The rear hatch of a robot's head is held by three M4 screws. This part receives the one at the lower front corner on the right side, and holds the hatch flush with the skin around it.

Datum: the screw's point on the outer skin, z outward, x toward the nearest edge of the shell, which is 11 mm away at a rounded corner. The shell is 4 mm thick polyamide and continues beyond that edge. The hatch is 2.5 mm ABS and ends 1 mm short of the shell. Both follow one domed surface with a radius of roughly 250 to 300 mm. Nothing of the fixing may show outside except the screw.

The hatch weighs under 1 kg and comes off for service, so the thread must bear repeated use. 100 a year.

No screw may show in the shell, so the tab is bonded behind it. Its outer face copies the dome less a 0.1 mm glue line. Such a shape, at 100 a year, suits ABS printed on its flat inner face, with no tool.

The tab is 24 mm wide and reaches from x = -10 to 40. About 29 mm of that length lies behind the shell, roughly 7 cm² of bond for a third of a hatch under 1 kg.

Shell and hatch differ in thickness, so a round pad of 14 mm stands up under the hatch to 2.5 mm below the skin. That brings the two outer faces level. The pad stays about 4 mm clear of the shell's edge.

Plain ABS threads would wear out in service. A 5 mm hole takes an M4 heat-set insert instead; the inner face lies 18 mm below the skin, so there is ample depth.

The part in CadQuery (millimetres):

```python
"""Right head tab."""

import math
import cadquery as cq

BODY = (
    (45, 0, 230, -252, 15, 232, 3.0, 2.8),
    (52, 0, 243, -276, 12, 247, 3.1, 2.8),
    (103, 13, 275, -294, 11, 260, 3.0, 2.7),
    (141, 44, 292, -300, 12, 264, 2.8, 2.6),
    (169, 64, 295, -291, 13, 265, 2.8, 2.5),
    (175, 79, 293, -257, 13, 265, 3.1, 2.5),
    (181, 91, 291, -229, 14, 265, 3.4, 2.5),
    (222, 80, 285, -219, 15, 264, 3.7, 2.5),
    (297, 50, 270, -205, 16, 261, 3.8, 2.5),
    (388, 20, 244, -187, 18, 254, 4.0, 2.5),
    (481, 0, 211, -176, 19, 241, 4.1, 2.5),
    (565, 0, 181, -166, 22, 222, 4.2, 2.6),
    (633, 0, 168, -149, 25, 207, 4.3, 2.7),
    (678, 0, 165, -122, 29, 203, 3.8, 2.7),
    (708, 0, 177, -124, 36, 207, 2.7, 2.6),
    (732, 0, 198, -186, 33, 224, 2.1, 2.4),
    (774, 0, 224, -229, 15, 243, 2.4, 2.2),
    (831, 0, 238, -232, -6, 245, 3.0, 2.2),
    (890, 0, 239, -211, -21, 224, 3.3, 2.1),
    (945, 0, 218, -200, -45, 178, 3.3, 2.0),
    (992, 0, 179, -186, -63, 110, 3.1, 2.0),
    (1026, 0, 119, -162, -74, 32, 2.8, 2.0),
    (1042, 0, 48, -108, -66, -19, 2.0, 2.0),
    (1043, 0, 8, -70, -62, -54, 2.0, 2.0),
)
SHELL_WALL = 4
SKIRT_Z = BODY[0][0]
HATCH_WALL = 2.5
TAB_SIZE = (50, 24, 14)
TAB = ((-231, 53, 833), (0, -1, -1))  # screw's place, way to the shell's edge
GLUE_LINE = 0.1


def blend(rows, u):
    """The row at u, from 0 to len(rows) - 1, on the cubic B-spline that the rows control."""
    beyond = lambda a, b: [2 * p - q for p, q in zip(a, b)]
    padded = [beyond(rows[0], rows[1]), *rows, beyond(rows[-1], rows[-2])]
    k = min(max(int(u), 0), len(rows) - 2)
    t = u - k
    weights = ((1 - t) ** 3, 3 * t ** 3 - 6 * t * t + 4, -3 * t ** 3 + 3 * t * t + 3 * t + 1, t ** 3)
    return [sum(w * v for w, v in zip(weights, column)) / 6 for column in zip(*padded[k:k + 4])]


def oval(turn, fullness):
    c, s = math.cos(turn), math.sin(turn)
    r = (abs(c) ** fullness + abs(s) ** fullness) ** (-1 / fullness)
    return r * c, r * s


def body_point(u, turn):
    z, rise, half, front, widest, back, full_front, full_back = blend(BODY, u)
    ahead = math.sin(turn) < 0
    x, y = oval(turn, full_front if ahead else full_back)
    return cq.Vector(half * x, widest + y * (widest - front if ahead else back - widest), z + rise * (x ** 4 if ahead else 1))


def normal(u, turn, step=0.01):
    along = body_point(u, turn + step) - body_point(u, turn - step)
    up = body_point(u + step, turn) - body_point(u - step, turn)
    return along.cross(up).normalized()


def loop(u, wall, level=None, count=48, arcs=12):
    """A closed section in so many arcs, wall inside the surface; level lays it flat at that z."""
    turns = [math.pi / 2 + 2 * math.pi * k / count for k in range(count)]
    points = [body_point(u, t) - normal(u, t) * wall for t in turns]
    if level is not None:
        ways = [(body_point(u + 0.01, t) - body_point(u, t)).normalized() for t in turns]
        if min(abs(w.z) for w in ways) > 0.6:
            points = [p + w * ((level - p.z) / w.z) for p, w in zip(points, ways)]
        points = [cq.Vector(p.x, p.y, level) for p in points]
    at, span = lambda k: points[k % count], count // arcs
    slope = lambda k: ((at(k + 1) - at(k - 1)) * 8 - at(k + 2) + at(k - 2)) * (1 / 12)
    return cq.Wire.assembleEdges([
        cq.Edge.makeSpline([at(k + i) for i in range(span + 1)], tangents=[slope(k), slope(k + span)],
                           parameters=list(range(span + 1)), scale=False)
        for k in range(span // 2, count, span)])


def body(wall=0, sections=46):
    """Body and head, wall inside the skin, with flat ends."""
    flat = {0: SKIRT_Z + wall, sections: BODY[-1][0] - wall}
    last = len(BODY) - 1
    return cq.Solid.makeLoft([loop(last * k / sections, wall, flat.get(k)) for k in range(sections + 1)])


def on_skin(near, toward):
    """The plane that touches the skin next to a point: z outward, x toward the given way."""
    near, u, turn, reach = cq.Vector(near), (len(BODY) - 1) / 2, 0, 1
    for _ in range(9):
        tries = [(min(u + i * reach * 1.9, len(BODY) - 1), turn + j * reach * 0.5) for i in range(-6, 7) for j in range(-6, 7)]
        u, turn = min(tries, key=lambda t: (body_point(*t) - near).Length)
        reach /= 4
    out, way = normal(u, turn), cq.Vector(toward)
    return cq.Plane(body_point(u, turn), way - out * way.dot(out), out)


def hatch_tab():
    """Bonded behind the shell's edge; its pad carries the hatch flush with the skin."""
    own, (length, width, depth) = cq.Location(on_skin(*TAB)).inverse, TAB_SIZE
    pad = cq.Workplane("XY").circle(7).extrude(-depth).intersect(body(HATCH_WALL).moved(own))
    return (
        cq.Workplane("XY")
        .moveTo(length / 2 - 10, 0)
        .rect(length, width)
        .extrude(-depth - SHELL_WALL)
        .edges("|Z")
        .fillet(4)
        .intersect(body(SHELL_WALL).moved(cq.Location((0, 0, -GLUE_LINE)) * own))
        .union(pad)
        .pushPoints([(0, 0)])
        .hole(5)  # M4 heat-set insert
    )


result = hatch_tab()
```
